- Splash-tight lid over the electronics on a prosthetic shin. Heights are from the shin's flat wall, positions from that wall's upper end on its centre line.
- It closes on a tray 44 × 166.8 mm with 9 mm corners and its face at 1.5 mm. A foam gasket, 3 mm thick and 3.5 mm wide, runs round the tray's edge and should be squeezed by a third.
- Inside: a cell 34 mm wide that reaches 9.5 mm, and a board with a beeper 10.6 mm left of centre, seen from the front, and 108.5 mm down.
- Three posts with M3 threads end at 9 mm, on the centre line 9, 73 and 159 mm down. Each screw is sealed by an O-ring of 3.5 × 1 mm.
- A shin shield is screwed on over it with M3, at 81.5 mm down (height 17.3) and 150 mm down (height 15.8). Its ribs stand 22.5 mm to each side, with a gap from 93 to 123 mm down.
- The beeper must be heard.
- 2,000 a year.

The gasket fixes the flange. With the tray's face at 1.5 mm, a flange at 3.5 mm leaves 2 mm for 3 mm of foam, which is the third asked for. The lid is moulded in PC-ABS with 1.5 mm walls.

From the flange a tub rises to 12 mm. Its roof clears the cell by 1 mm, and it is about 37 mm wide for the 34 mm cell. The walls lean 1.5° for the mould.

Over each post a boss comes down to 9 mm and lands on metal, so the screws can't crush the foam further. A pocket 0.8 mm deep in its end squeezes the 1 mm O-ring. The screws are countersunk.

Two outer posts carry the shield at its own heights, in blind holes for brass inserts, so water has no way in. A 6 mm hole over the beeper lets the sound out and gets a splash-proof vent.

The plastic enters at a tab on the flange's edge, 108 mm down, clear of the gasket and in the gap between the shield's ribs.

The part in build123d (millimetres):

```python
"""Carrier lid."""

import math
from collections import namedtuple
from build123d import *

CARRIER_HALF = 22
CARRIER_ENDS = (-168, -1.2)
GASKET_WIDTH = 3.5
LID_SEAT = 3.5
LID_TOP = 12
LID_WALL = 1.5
GATE_TAB_V, GATE_TAB = -108, (1.5, 8)  # the lid is gated on a tab of that reach and width, clear of the gasket and between the shield's ribs
POSTS = (-9, -73, -159)
POST_TOP = 9
POST_SEAL_SEAT = (5.7, 0.8)
SHIELD_POSTS = [(-81.5, 17.3), (-150, 15.8)]
BOARD_AT = (0, -108, 4)
BEEPER_AT, SOUND_HOLE_D = (-10.6, -0.5), 6
PITCH = {2: 0.4, 3: 0.5, 4: 0.7, 5: 0.8, 6: 1, 8: 1.25}
DOWN = (Align.CENTER, Align.CENTER, Align.MAX)


def slope(degrees):
    return math.tan(math.radians(degrees))


def outline(corners, grow=0):
    """A face of lines and arcs through corners (u, v, radius), grown by so much all round."""
    points = [Vector(*c[:2]) for c in corners]
    sense = math.copysign(1, sum(a.cross(b).Z for a, b in zip(points, points[1:] + points[:1])))
    bends = []
    for k, corner in enumerate(corners):
        a, b = (points[k] - points[k - 1]).normalized(), (points[(k + 1) % len(points)] - points[k]).normalized()
        turn = math.atan2(a.cross(b).Z, a.dot(b))
        tip = points[k] + Vector(a.Y + b.Y, -a.X - b.X) * (sense * grow / (1 + a.dot(b)))
        radius = max(corner[2] + grow * sense * math.copysign(1, turn), 0.3) if len(corner) > 2 else 0
        back = radius * abs(math.tan(turn / 2))
        bends.append((tip - a * back, tip + (b - a).normalized() * (radius / math.cos(turn / 2) - radius), tip + b * back) if radius else (tip,))
    edges = []
    for bend, following in zip(bends, bends[1:] + bends[:1]):
        if len(bend) == 3:
            edges.append(Edge.make_three_point_arc(*bend))
        if (following[0] - bend[-1]).length > 1e-6:
            edges.append(Edge.make_line(bend[-1], following[0]))
    return Face(Wire(edges))


def prism(corners, plane, start, end, draft=0, grow=0):
    """That outline carried along the plane's normal from start to end, widening by the draft."""
    if not draft:
        return Solid.extrude(plane.offset(start) * outline(corners, grow), plane.z_dir * (end - start))
    wider = grow + abs(end - start) * slope(draft)
    return Solid.make_loft([(plane.offset(at) * outline(corners, g)).outer_wire() for at, g in ((start, grow), (end, wider))], ruled=True)


def oblong(u0, u1, v0, v1, radius=None):
    return [(u, v, radius) if radius else (u, v) for u, v in ((u0, v0), (u1, v0), (u1, v1), (u0, v1))]


def peg(at, along, d, length, taper=0):
    """A cylinder, or a cone that narrows by the taper, from at along that way."""
    place = Plane(origin=at, z_dir=along)
    return Solid.make_cone(d / 2, d / 2 - length * slope(taper), length, place) if taper else Solid.make_cylinder(d / 2, length, place)


Drilling = namedtuple("Drilling", "at along d depth thread sink", defaults=(0, 0))  # thread: tapped depth; sink: countersink's diameter


def drilled(holes):
    """What those drillings take away."""
    tools = []
    for hole in holes:
        tools.append(peg(hole.at, hole.along, hole.d - (PITCH[hole.d] if hole.thread else 0), hole.depth))
        if hole.thread:
            tools.append(peg(hole.at, hole.along, hole.d, hole.thread))
        if hole.sink:
            tools.append(peg(hole.at, hole.along, hole.sink, (hole.sink - hole.d) / 2 + 0.1, 45))
    return tools


CARRIER = oblong(-CARRIER_HALF, CARRIER_HALF, *CARRIER_ENDS, 9)


def lid_tub(inset):
    """The lid's tub, so far inside its outer skin."""
    tub = prism(CARRIER, Plane.XY, LID_SEAT, LID_TOP - inset, -1.5, LID_WALL - GASKET_WIDTH - inset)
    return tub.fillet(3.5 - inset, tub.edges().group_by(Axis.Z)[-1])


with BuildPart() as lid:
    add(lid_tub(0))
    add(prism(CARRIER, Plane.XY, LID_SEAT, LID_SEAT + LID_WALL))
    with BuildSketch(Plane((CARRIER_HALF, GATE_TAB_V, LID_SEAT))):
        RectangleRounded(2 * GATE_TAB[0], GATE_TAB[1], 1)
    extrude(amount=LID_WALL)
    add(lid_tub(LID_WALL), mode=Mode.SUBTRACT)
    add([peg((0, v, LID_TOP - 1), (0, 0, -1), 8, LID_TOP - 1 - POST_TOP, 5) for v in POSTS])
    add(drilled([Drilling((0, v, LID_TOP), (0, 0, -1), 3.4, 4, sink=6.7) for v in POSTS]), mode=Mode.SUBTRACT)
    add([peg((0, v, POST_TOP), (0, 0, 1), *POST_SEAL_SEAT, 2) for v in POSTS], mode=Mode.SUBTRACT)
    for v, top in SHIELD_POSTS:
        add(peg((0, v, LID_TOP), (0, 0, 1), 7.4, top - LID_TOP, 1.5))
        add(peg((0, v, top), (0, 0, -1), 4, top - LID_TOP + 0.4), mode=Mode.SUBTRACT)
    with Locations((BEEPER_AT[0], BOARD_AT[1] + BEEPER_AT[1], LID_TOP)):  # sound hole, under a splash-proof vent
        Cylinder(SOUND_HOLE_D / 2, LID_WALL, align=DOWN, mode=Mode.SUBTRACT)

result = lid.part
```
